Body of an air clamp: it guides a toggle and bolts to a welding fixture. Datum: midplane x, nose face y, rod line z; mm.
- Fixture, z 20: M6 screws reaching 7 in at x ±11.25, y 30; 5 mm shoulder screws, M4, at x ±14, y 90
- Rollers 15 × 6 at x ±9.1 run from y 48.8 to 18.5, where each pushes up 2,750 N on a hardened plate 24.9 × 19.9 × 4
- Crank 11.8 wide, 27 tip radius, enters from below; shaft at y 39, z −20, in pressed sleeves 20 × 10 with 1.5 collars
- Arm legs pass 36 apart
- Rod fork 11.8 wide and 14 high ends 40 behind the rollers' axis; the sensors' flag on its right cheek reaches x 15.4 and, with the clamp open, y 101.1
- Rollers' pin 8 × 24.2 goes in from the right at y 44, z 0
- Nose plug 26 × 3.9 with circlip
- Front cap, y 100: neck 20 × 10, M3 at x ±12.5, z ±17
- Stop plate, z −24: M4 at x ±11, y 6 and 18
- Covers: right flank and underside
- Light; 1,200 a year

The head must be light yet carry 5,500 N from two rollers, so I mill it from a 6061-T6 block and let hardened steel take the contact.

The legs pass 36 mm apart. A 32 mm nose plus two 1.5 mm collars leaves 0.5 mm a side.

One T-slot cutter makes all four roller tracks: a guide 25 mm wide and 15.15 mm high, giving 15 mm rollers 0.15 mm of play. The walls beside it are 3.5 mm. A seat 4 mm deep in the roof takes the hardened plate.

The crank enters through a 13.2 mm well that stops at the roof, so the arch above stays closed. Rollers enter through a window in the right flank, behind the loaded zone. Both sleeve seats are bored in one pass to keep the shaft square.

The M6 holes stand over the tracks, where the roof is 12.45 mm thick. They are drilled 10 mm deep with flat floors, leaving 2.45 mm. A deeper or pointed drill would weaken it.

CAD program (build123d, mm):

```python
"""Head."""

from math import radians, sqrt, tan
from build123d import *

SHAFT_Y, SHAFT_DROP = 39, 20
PITCH = {2: 0.4, 2.5: 0.45, 3: 0.5, 4: 0.7, 5: 0.8, 6: 1, 8: 1.25}      # ISO 261, coarse
BREAK, FINE_BREAK = 0.4, 0.3                                            # broken edges and lead-ins
NOSE_W, BODY_W, HEAD_L, SHOULDER_Y = 32, 40, 100, 62
TOP, CHIN = 20, -33.5
CHIN_END, BELLY, BELLY_R = 72, -20, 8.2     # underside behind the shoulder
SLOPE_Y, SLOPE = 22.5, 13.5                 # the top falls toward the nose, in degrees
HEAD_SIDE = [(0, CHIN), (CHIN_END, CHIN), (CHIN_END, BELLY, BELLY_R), (HEAD_L, BELLY), (HEAD_L, TOP),
             (SLOPE_Y, TOP), (0, TOP - SLOPE_Y * tan(radians(SLOPE)))]
SHEET_T, LEDGE_Z = 1.5, 12.5                # the side sheet lies on the right flank, under the ledge
WAIST_Z = -4.5                              # below it the left flank is cut back, for the key of the arm's screws
SCORE_END, SCORE_DEPTH = 73, 0.25           # the line of the right flank runs on into the top face
PLUG_D, PLUG_SEAT = 26, 6.5
CIRCLIP_D = 27.2
CIRCLIP_Y = 1.2
CIRCLIP_GROOVE_W = 1.3
THROAT_W, THROAT_H, THROAT_Y = 25.8, 12, 12.5                               # behind the plug, lets the support plate in
MOUNT_X, MOUNT_Y, MOUNT_TAP, MOUNT_DRILL = 11.25, 30, 8.5, 10               # two blind M6 with flat floors over the roller tracks, for screws that reach 7 in
TIE_X, TIE_Y, TIE_FIT_D = 14, 90, 5                                         # two shoulder screws ISO 7379 5 x M4 locate the clamp and hold its tail
TIE_FIT_L, TIE_STEP, TIE_TAP, TIE_DRILL = 3, 3.5, 14, 15.5                  # for their 8 mm threads; the right hole runs through, and its screw shuts it
ROLLER_D = 15
TRACK_Z, TRACK_LOW = ROLLER_D / 2 + 0.05, -ROLLER_D / 2 - 0.1               # upper and lower tracks
GUIDE_X, GUIDE_R, GUIDE_Y, GUIDE_END = 12.5, 10, 2.5, 65.5                  # a T-slot, with its cutter's corners
WELL_W, WELL_Y, WELL_R = 13.2, 7.5, 5.2                                     # the crank goes in from below
ENTRY_Y, ENTRY_D = 59.5, 20.5                                               # lets the T-slot cutter in
WELL = [(-WELL_W / 2, WELL_Y, WELL_R), (WELL_W / 2, WELL_Y, WELL_R), (WELL_W / 2, ENTRY_Y), (-WELL_W / 2, ENTRY_Y)]
WINDOW_Y, WINDOW_END, WINDOW_FLOOR, WINDOW_R = 54, 92, -6.4, 4.2            # room for fork and flag
WINDOW = [(WINDOW_Y, TRACK_LOW, WINDOW_R), (WINDOW_END, TRACK_LOW, WINDOW_R), (WINDOW_END, TRACK_Z, WINDOW_R), (WINDOW_Y, TRACK_Z, WINDOW_R)]
FLAG_WAY_X = 13.5                                                           # the flag runs on past the window's end
RIB_Z = TRACK_Z                                                             # a rib under the ledge backs the right M4, down to the flag's way
FLANKS = [(NOSE_W / 2 + SHEET_T, LEDGE_Z), (NOSE_W / 2, RIB_Z), (-NOSE_W / 2, WAIST_Z)]     # each x, and how high it reaches behind the shoulder
SUPPORT_Y = 18
SUPPORT_T = 4
SPRING_PIN_D = 1.5
HATCH_Y = 44
HATCH_D = 8.5
HATCH_RIM_D = 11
HATCH_RIM_L = 1
HATCH_L = NOSE_W / 2 - GUIDE_X
SLEEVE_D = 20
SEAM_Z = -24
REBATE_L = 24
REBATE_R = 1
REBATE = [(-1, CHIN - 1), (REBATE_L, CHIN - 1), (REBATE_L, SEAM_Z, REBATE_R), (-1, SEAM_Z)]
PLATE_SCREWS = [(x, y) for x in (-11, 11) for y in (6, 18)]                 # M4
PLATE_TAP = 8.2
PLATE_DRILL = 10
FLOOR_SCREWS = [(x, y) for x in (-11.5, 11.5) for y in (27, 68)]            # M2
M2_TAP, M2_DRILL = 4.2, 5
NECK_D = 20
NECK_SEAT = 15
FRONT_SCREWS = [(x, z) for x in (-12.5, 12.5) for z in (-17, 17)]           # M3 x 16, front cap to head
FRONT_TAP = 5.1
FRONT_DRILL = 6
SWITCH_GAP = 0.2
SHEET_END = HEAD_L - SWITCH_GAP
EAR_Y = 70
SOCKET_Y = (EAR_Y + SHEET_END) / 2
SWITCH_SCREWS = [(SOCKET_Y - 10, -13), (SOCKET_Y + 10, -13)]                # M3
M3_TAP = 5.6
M3_DRILL = 7
SHEET_SCREWS = [(12, -13), (54, -13), (37, 9.3)]                            # M2


def outline(corners, plane=Plane.XY, radius=0):
    """A sketch through the corners, each rounded by its own radius or else by the common one."""
    with BuildSketch(plane) as sketch:
        Polygon(*[corner[:2] for corner in corners], align=None)
        for a, b, *own in corners:
            if own or radius:
                fillet(sketch.vertices().sort_by_distance((a, b, 0))[0], own[0] if own else radius)
    return sketch.sketch


def face(origin, outward):
    """A face of the piece to drill from."""
    return Plane(origin=origin, z_dir=outward)


def tap_drill(size):
    return round(size - PITCH[size], 2) if size < 8 else 6.8


def tapped(size, thread, drilled, core=None):
    """A tapped hole at the present places: the thread, and the tap drill below it."""
    down = (Align.CENTER, Align.CENTER, Align.MAX)
    Cylinder(size / 2, thread, align=down, mode=Mode.SUBTRACT)
    Cylinder((core or tap_drill(size)) / 2, drilled, align=down, mode=Mode.SUBTRACT)


def bored(diameter, depth, lead_in=0):
    """A blind hole at the present places, with a chamfer at its mouth."""
    down = (Align.CENTER, Align.CENTER, Align.MAX)
    Cylinder(diameter / 2, depth, align=down, mode=Mode.SUBTRACT)
    if lead_in:
        Cone(diameter / 2, diameter / 2 + lead_in, lead_in, align=down, mode=Mode.SUBTRACT)


with BuildPart() as head:
    extrude(outline(HEAD_SIDE, Plane.YZ), BODY_W / 2, both=True)
    for x, z in FLANKS:
        flank = [(-1, CHIN - 1), (HEAD_L + 1, CHIN - 1), (HEAD_L + 1, z), (SHOULDER_Y, z), (SHOULDER_Y, TOP + 1), (-1, TOP + 1)]
        extrude(outline(flank, Plane.YZ.offset(x)), BODY_W, dir=(x, 0, 0), mode=Mode.SUBTRACT)

    # underside: rebate for the stop plate, the crank's well, threads for plate and bottom sheet
    extrude(outline(REBATE, Plane.YZ), BODY_W, both=True, mode=Mode.SUBTRACT)
    chamfer(head.edges().filter_by(Axis.X).sort_by_distance((0, 0, SEAM_Z))[0], BREAK)
    extrude(outline(WELL, Plane.XY.offset(CHIN)), TRACK_Z - CHIN, dir=(0, 0, 1), mode=Mode.SUBTRACT)
    with Locations(face((0, ENTRY_Y, CHIN), (0, 0, -1))):
        bored(ENTRY_D, TRACK_Z - CHIN)
    with Locations(*[face((x, y, SEAM_Z), (0, 0, -1)) for x, y in PLATE_SCREWS]):
        tapped(4, PLATE_TAP, PLATE_DRILL)
    with Locations(*[face((x, y, CHIN), (0, 0, -1)) for x, y in FLOOR_SCREWS]):
        tapped(2, M2_TAP, M2_DRILL)

    # roller guide, and the support plate's seat in its roof
    with BuildSketch(Plane.XY.offset(TRACK_LOW)):
        with Locations((0, (GUIDE_Y + GUIDE_END) / 2)):
            RectangleRounded(2 * GUIDE_X, GUIDE_END - GUIDE_Y, GUIDE_R)
    extrude(amount=TRACK_Z - TRACK_LOW, mode=Mode.SUBTRACT)
    with BuildSketch(Plane.XY.offset(TRACK_Z)):
        with Locations((0, SUPPORT_Y)):
            SlotOverall(2 * GUIDE_X, 2 * GUIDE_R)
    extrude(amount=SUPPORT_T, mode=Mode.SUBTRACT)

    # both flanks: seats of the sleeves, holes of the spring pins
    with Locations(*[face((side * NOSE_W / 2, SHAFT_Y, -SHAFT_DROP), (side, 0, 0)) for side in (-1, 1)]):
        bored(SLEEVE_D, NOSE_W / 2, BREAK)
    with Locations(*[face((side * NOSE_W / 2, SUPPORT_Y, TRACK_Z + SUPPORT_T / 2), (side, 0, 0)) for side in (-1, 1)]):
        bored(SPRING_PIN_D, NOSE_W / 2)

    # right flank: window, flag way, hatch and threads
    extrude(outline(WINDOW, Plane.YZ.offset(WINDOW_FLOOR)), NOSE_W, dir=(1, 0, 0), mode=Mode.SUBTRACT)
    with Locations((FLAG_WAY_X, SHOULDER_Y, TRACK_LOW)):
        Box(NOSE_W, HEAD_L, TRACK_Z - TRACK_LOW, align=Align.MIN, mode=Mode.SUBTRACT)
    with Locations(face((NOSE_W / 2, HATCH_Y, 0), (1, 0, 0))):
        bored(HATCH_D, HATCH_L)
        bored(HATCH_RIM_D, HATCH_RIM_L)
    with Locations(*[face((NOSE_W / 2, y, z), (1, 0, 0)) for y, z in SHEET_SCREWS]):
        tapped(2, M2_TAP, M2_DRILL)
    with Locations(*[face((NOSE_W / 2, y, z), (1, 0, 0)) for y, z in SWITCH_SCREWS]):
        tapped(3, M3_TAP, M3_DRILL)

    # nose: seat of the plug, with the circlip's groove, and the throat
    with Locations(face((0, 0, 0), (0, -1, 0))):
        bored(PLUG_D, PLUG_SEAT, FINE_BREAK)
    with Locations(face((0, CIRCLIP_Y, 0), (0, -1, 0))):
        bored(CIRCLIP_D, CIRCLIP_GROOVE_W)
    with BuildSketch(Plane.XZ):
        SlotOverall(THROAT_W, THROAT_H)
    extrude(amount=-THROAT_Y, mode=Mode.SUBTRACT)

    # rear: pilot and threads for the front cap
    with Locations(face((0, HEAD_L, 0), (0, 1, 0))):
        bored(NECK_D, NECK_SEAT, BREAK)
    with Locations(*[face((x, HEAD_L, z), (0, 1, 0)) for x, z in FRONT_SCREWS]):
        tapped(3, FRONT_TAP, FRONT_DRILL)

    # mounting face
    with Locations((-MOUNT_X, MOUNT_Y, TOP), (MOUNT_X, MOUNT_Y, TOP)):
        tapped(6, MOUNT_TAP, MOUNT_DRILL)
    with Locations((-TIE_X, TIE_Y, TOP), (TIE_X, TIE_Y, TOP)):
        tapped(4, TIE_TAP, TIE_DRILL)
        bored(TIE_FIT_D - 0.2, TIE_STEP)
        bored(TIE_FIT_D, TIE_FIT_L, FINE_BREAK)
    with Locations(Location((NOSE_W / 2, SHOULDER_Y, TOP), (0, 45, 0))):
        Box(SCORE_DEPTH * sqrt(2), SCORE_END - SHOULDER_Y, SCORE_DEPTH * sqrt(2), align=(Align.CENTER, Align.MIN, Align.CENTER), mode=Mode.SUBTRACT)
    with Locations((NOSE_W / 2, SHOULDER_Y, TOP), (NOSE_W / 2, SCORE_END, TOP)):
        Cone(0, SCORE_DEPTH, SCORE_DEPTH, align=(Align.CENTER, Align.CENTER, Align.MAX), mode=Mode.SUBTRACT)

result = head.part
```
